This half of one-handed pruning shears carries the stem while a blade passes it. Datum: pivot centre; x to the tip, y to this half's handle, z to the blade, z = 0 at mid-handle. Sizes in mm.

- Blade half: slides on z = 1; edge R95 about (14.5, 83.7), tip x = 60; land sweeps R10.5; shoulder closes on y = 0 behind x = −11.2. Its step, 9.75 behind the pivot, is stopped at 40°.
- Bolt: 6.46 journal to z = 0.2, M6 × 0.75 from −0.6, nut behind.
- Return spring: barbed end 0.7 thick at (−19.3, 6.3, −2.2), 15 N.
- Latch: lever's front at z = 0.15, 3 mm rivet at (−123.4, 0.9); leaf 5.5 wide, seated on y = 12.4 from x = −71.5, 2 mm pins at x = −74 and −78.5.
- Grip: 1.2 leather glued round the handle, over the leaf's groove; open 6 wide behind x = −94 for leaf and lug.
- Load: ±200 N at x = −80; stem at x = 28.
- Sap, rain; 10,000 a year.

Jaw, land, handle and latch lug are one drop forging in tool steel O1, since the 200 N squeeze runs from handle to jaw. The dies part flat at z = 0, with 7° of draft.

The land is milled to z = 1, which leaves 5 mm of steel. Its step stands 11 mm from the pivot and clears the blade's 10.5 mm sweep. A flat on the land's rim, 9.75 mm out, meets the blade half's step at 40°.

The jaw's edge is a hollow arc of 140 mm radius that holds the stem. Its inner face rises 0.15 mm toward the tip, so that the edges press where they cross. The jaw thins to about 2.8 mm at the tip.

A 6.5 mm counterbore, 2.1 mm deep, takes the journal, and 2.9 mm of thread follows. A slot with a slanted socket holds the spring's barb. A 6 mm groove takes the leaf, and the lug is cut back to z = 0.3 for the lever. Only the jaw is hardened, so thread and lug stay tough.

CAD program (FreeCAD, mm):

```python
"""Counter half."""

import FreeCAD as App
import Part
from FreeCAD import Vector
from math import cos, radians, sin, tan

HALF = 4  # half the thickness at the shoulders
BLADE_T = 3
LAP = HALF - BLADE_T  # the plane in which the pivot lands slide
DRAFT = 7
OPENING = 40
NECK_X = -30  # where the shoulder becomes the handle
LAND_END = -9
FRONT_STEP, FRONT_STEP_ANGLE = 11, 145  # the counter half's step: distance and direction from the pivot
BACK_STEP = 9.75  # the cutting half's step; a flat on the counter half's land meets it when open
STEP_R, STOP_CHAMFER = 0.5, 0.6  # at the root of both steps, and on the flat that meets one
FRONT_LAP = [(FRONT_STEP, -50), (FRONT_STEP, 20), (-60, 20), (-60, -50)]  # before it is turned to the step's direction
JAW_CENTRE, JAW_R, JAW_BEVEL = (22, 136.7), 140, 60
THROAT_ANGLE, THROAT_R = -93.4, 4  # the jaw's bevel runs out round the throat
JAW_TAPER = [(10, -5), (62, -1.5)]  # x and z along the jaw's back
EDGE_SWEEP = 34
SET, SET_FROM, TIP_X = 0.15, 15, 60  # the jaw's inner face rises toward the blade, so that the edges press where they cross
SET_SLOPE = SET / (TIP_X - SET_FROM)
BOW = [(-33, -15.9, -33, -17.3), (-28, -15.6, -27.6, -17), (-23.5, -12.9, -22.2, -14.2), (-20.2, -7.6, -18.4, -8.2), (-18.7, 0.45, -16.8, 0.05)]
SHOULDER = [(-9, -12.1, -10.2, -10.2), (-14, -17.2, -15.6, -13.2), (-20, -21.4, -21, -15.5), (-27, -24.3, -27, -17.3), (-33, -25.1, -33, -18.2)]
JAW_RUNS = [  # as seen from the back
    [(LAND_END, 0.45, -8.5, 0.05)],
    [(-7.4, 5.2, -6.9, 4.9), (-5, 9.8, -5.1, 8.3)],
    [(1, 9.4, 1, 7.9), (10.2, 11.9, 10.2, 10.7)],
    [(30, 10.75, 29.8, 9.6), (48, 5.95, 47.7, 5), (59.5, 0.7, 59, 0.3)],  # its back guards the shut blade's edge
    [(60.4, -0.8, 59.8, -0.7), (59.2, -2.2, 58.9, -1.5)],
    [(40, 1.5, 40.1, 2), (25, 2.7, 25, 3.2), (13, 2.4, 12.8, 2.9)],
    [(9.6, 0, 8.7, 0.5), (7, -5, 5.9, -4.2), (0.5, -8.7, 0.1, -7.2), (-5.5, -9.8, -6, -8.2), *SHOULDER]]
HANDLE = [(-36, 15.7, 24.9, 4.25), (-43, 14.6, 23.4, 4.6), (-51, 13, 21.2, 4.9), (-59, 11.7, 19.7, 5.1), (-67, 10.7, 18.6, 5.2),
          (-75, 10.1, 17.9, 5.2), (-83, 9.8, 17.55, 5.2), (-91, 9.75, 17.6, 5.1), (-99, 10, 17.9, 4.9), (-107, 10.6, 18.4, 4.6)]
LUG_TIP = [(-115, 11.5, 19.3, 4.1), (-120, 12.6, 19.7, 3.6), (-124, 13.5, 19.3, 3), (-127.8, 14.4, 17.4, 1.7), (-129.3, 15.3, 16.2, 0.6)]
BORE = 6.5
COUNTERBORE = 2.1
THREAD_D = 6
COIL_TURNS, COIL_PITCH = 2.5, 1.8
LEG_SPLAY = 6
COIL_ANGLE = 360 * COIL_TURNS - 2 * LEG_SPLAY
COIL_RISE = COIL_PITCH * COIL_ANGLE / 360
SEAT_LIP = (-19.3, 6.3, -COIL_RISE / 2)  # each flat rocks on the lip of its seat
SLOT_W, SLOT_L, SLOT_DEPTH, SLOT_SLANT = 1, 4, 3.6, 28  # a slot keeps the flat in its plane
SOCKET_D, SOCKET_DEPTH, SOCKET_SLANT = 2.2, 3.5, 60  # a slanted hole undercuts the lip for the barb
LATCH_AT = (-123.4, 0.9)
LUG_BACK, LUG_FRONT, LUG_ROOT = 0.3, 2.5, 10.3  # the lug's back is cut away for lever and leaf, up to this y; its root backs the leaf
LUG_RIM = [(1.2, 13.6), (-3.3, 8.2), (-5.4, 1.3), (-3.6, -2.3), (0.3, -3.8), (4.4, -1), (5.4, 3.6), (7.2, 7.8), (11.5, 11.8)]
RIVET_HOLE = 3.1
LEAF_ROOT, GROOVE, GROOVE_W = (-71.5, 12.4), (-111, -69), 6  # in a groove in the handle, which the leather spans
PIN_D = 2
PIN_AT = (2.5, 7)
PIN_DEPTH = 6

ORIGIN, X_AXIS, Z_AXIS = Vector(0, 0, 0), Vector(1, 0, 0), Vector(0, 0, 1)


def spline(points):
    curve = Part.BSplineCurve()
    curve.interpolate(points)
    return curve.toShape()


def loft(wires):
    """A smooth solid through the wires, of degree 8 at most."""
    return Part.makeLoft(wires, True, False, False, 8)


def profile(points, y=0):
    """A flat face across y, from its corners in x and z."""
    corners = [Vector(x, y, z) for x, z in points]
    return Part.Face(Part.makePolygon(corners + corners[:1]))


def slot_prism(length, width, height):
    """A round-ended slot along x, centred on the origin and rising from it."""
    r = width / 2
    h = length / 2 - r
    outline = [
        Part.LineSegment(Vector(-h, -r, 0), Vector(h, -r, 0)),
        Part.Arc(Vector(h, -r, 0), Vector(h + r, 0, 0), Vector(h, r, 0)),
        Part.LineSegment(Vector(h, r, 0), Vector(-h, r, 0)),
        Part.Arc(Vector(-h, r, 0), Vector(-h - r, 0, 0), Vector(-h, -r, 0)),
    ]
    return Part.Face(Part.Wire([side.toShape() for side in outline])).extrude(Vector(0, 0, height))


def flank(point, angle):
    """A point on the forged flank, which leaves the rim with draft and rounds over to the face at 75 degrees."""
    rim, face = Vector(*point[:2]), Vector(*point[2:])
    most = HALF * tan(radians(DRAFT))
    lean = Vector(*[max(-most, min(most, way)) for way in (face - rim)])
    up, over = sin(radians(angle)) / sin(radians(75)), (1 - cos(radians(angle))) / (1 - cos(radians(75)))
    return rim + (lean + Vector(0, 0, HALF)) * up + (face - rim - lean) * over


def forged_head():
    """One die's share of a head, from the neck forward."""
    levels = []
    for angle in (0, 25, 50, 75):
        corner, outline = flank(SHOULDER[-1], angle), []
        for run in [BOW[:1], BOW[1:], *JAW_RUNS]:
            points = [corner, *[flank(point, angle) for point in run]]
            outline.append(spline(points))
            corner = points[-1]
        levels.append(Part.Wire(outline))
    behind = Part.makeBox(20, 100, 20, Vector(NECK_X - 20, -50, -10))
    return loft(levels).cut(behind)


def forged_half():
    """Head and handle; the handle carries on the D section of the neck."""
    head = forged_head()
    neck = min(head.Faces, key=lambda face: face.CenterOfMass.x)
    neck_y = [vertex.Y for vertex in neck.Vertexes]
    sections = [neck.OuterWire]
    for x, inner, outer, depth in HANDLE + LUG_TIP:
        widen = (outer - inner) / (max(neck_y) - min(neck_y))
        section = neck.transformGeometry(App.Matrix(
            1, 0, 0, x - NECK_X,
            0, widen, 0, -inner - widen * max(neck_y),
            0, 0, depth / HALF, 0,
            0, 0, 0, 1))
        sections.append(section.Faces[0].OuterWire)
    share = head.fuse(loft(sections))
    # the skin without its parting face, sewn to its mirror image
    skin = Part.Compound([face for face in share.Faces if face.CenterOfMass.z > 0.01])
    whole = Part.Compound([skin, skin.mirror(ORIGIN, Z_AXIS)])
    whole.sewShape(1e-3)
    return Part.Solid(whole.Shells[0])


def counter_body():
    taper = profile([JAW_TAPER[0], (JAW_TAPER[1][0], -2 * HALF), JAW_TAPER[1]], -15).extrude(Vector(0, 30, 0))
    return forged_half().rotated(ORIGIN, X_AXIS, 180).cut(taper)


def lug():
    """The ear for the latch, as forged on the counter handle."""
    rim = spline([Vector(*point) for point in LUG_RIM])
    stations = [rim.getParameterByLength((k / 20) * rim.Length) for k in range(21)]
    levels = []
    for z in (0, LUG_FRONT):
        inset = z * tan(radians(DRAFT))
        points = [rim.valueAt(at) + Z_AXIS.cross(rim.tangentAt(at)) * inset + Z_AXIS * z for at in stations]
        levels.append(Part.Wire([spline(points), Part.makeLine(points[-1], points[0])]))
    front = loft(levels)
    return front.fuse(front.mirror(ORIGIN, Z_AXIS)).translated(Vector(*LATCH_AT, 0))


def jaw_bevel():
    """A symmetric section carried along an arc beside an edge, and turned about its own middle where it starts."""
    run = 1 / tan(radians(JAW_BEVEL))
    radius = JAW_R - THROAT_R
    low, high = LAP - 6, LAP + 1
    wide, narrow = THROAT_R + 6 * run, THROAT_R - run
    along = profile([
        (radius - wide, low), (radius + wide, low), (radius + narrow, high), (radius - narrow, high),
    ]).revolve(ORIGIN, Z_AXIS, EDGE_SWEEP)
    end = profile([
        (radius - wide, low), (radius, low), (radius, high), (radius - narrow, high),
    ]).revolve(Vector(radius, 0, 0), Z_AXIS, 180)
    return along.fuse(end).rotated(ORIGIN, Z_AXIS, THROAT_ANGLE).translated(Vector(*JAW_CENTRE, 0))


def seat_plane(slant):
    """At the lip of the counter half's spring seat: z points out of it on this slant, and x away from the lip."""
    c, s = cos(radians(slant)), sin(radians(slant))
    return App.Placement(Vector(*SEAT_LIP), App.Rotation(Vector(s, -c, 0), Z_AXIS, Vector(-c, -s, 0), "ZXY"))


def spring_seat():
    slot = slot_prism(SLOT_L, SLOT_W, 2 * SLOT_DEPTH)
    slot.Placement = seat_plane(SLOT_SLANT) * App.Placement(Vector(SLOT_L / 2, 0, -SLOT_DEPTH), App.Rotation())
    socket = profile([
        (0, -0.3 * SOCKET_D), (SOCKET_D / 2, 0), (SOCKET_D / 2, 8), (0, 8),
    ]).revolve(ORIGIN, Z_AXIS, 360)
    socket.Placement = seat_plane(SOCKET_SLANT) * App.Placement(Vector(SOCKET_D / 2, 0, -SOCKET_DEPTH), App.Rotation())
    return slot.fuse(socket)


def counter_lap():
    """What is cut from the counter half's front: all above the land, and above the jaw's set."""
    jaw_set = profile([
        (SET_FROM, LAP), (SET_FROM + 50, LAP), (SET_FROM + 50, LAP + 50 * SET_SLOPE),
    ], -15).extrude(Vector(0, 30, 0))
    corners = [Vector(x, y, LAP) for x, y in FRONT_LAP]
    lap = Part.Face(Part.makePolygon(corners + corners[:1])).extrude(Vector(0, 0, HALF))
    root = [
        edge for edge in lap.Edges
        if edge.CenterOfMass.x > FRONT_STEP - 0.01 and edge.CenterOfMass.z < LAP + 0.01]
    return lap.makeFillet(STEP_R, root).rotated(ORIGIN, Z_AXIS, FRONT_STEP_ANGLE).cut(jaw_set)


closing_stop = Part.makeBox(12, 1, 3 * HALF, Vector(LAND_END - 12, -1, -1.5 * HALF))

opening_stop = profile([
    (-BACK_STEP - 2, LAP - 6),
    (-BACK_STEP, LAP - 6),
    (-BACK_STEP, LAP - STOP_CHAMFER),
    (-BACK_STEP + 2 * STOP_CHAMFER, LAP + STOP_CHAMFER),
    (-BACK_STEP - 2, LAP + STOP_CHAMFER),
]).extrude(Vector(0, -8, 0)).rotated(ORIGIN, Z_AXIS, OPENING)

# groove for the leaf
groove = slot_prism(GROOVE[1] - GROOVE[0], GROOVE_W, 4)
groove.Placement = App.Placement(Vector(sum(GROOVE) / 2, LEAF_ROOT[1], 0), App.Rotation(X_AXIS, 90))

# back of the lug
lug_back = Part.makeBox(20, 15, HALF, Vector(LATCH_AT[0] - 10, LUG_ROOT - 15, LUG_BACK - HALF))

pin_holes = [
    Part.makeCylinder(PIN_D / 2, PIN_DEPTH, Vector(LEAF_ROOT[0] - at, LEAF_ROOT[1], 0), Vector(0, 1, 0))
    for at in PIN_AT]
thread_hole = Part.makeCylinder(THREAD_D / 2, 3 * HALF, Vector(0, 0, LAP), Vector(0, 0, -1))
counterbore = Part.makeCylinder(BORE / 2, COUNTERBORE, Vector(0, 0, LAP), Vector(0, 0, -1))
rivet_hole = Part.makeCylinder(RIVET_HOLE / 2, 3 * HALF, Vector(*LATCH_AT, HALF), Vector(0, 0, -1))

half = counter_body().fuse(lug())
for tool in [
    counter_lap(),
    jaw_bevel(),
    spring_seat(),
    closing_stop,
    opening_stop,
    groove,
    *pin_holes,
    lug_back,
    thread_hole,
    counterbore,
    rivet_hole,
]:
    half = half.cut(tool)

result = half.removeSplitter()
Part.show(result)
```
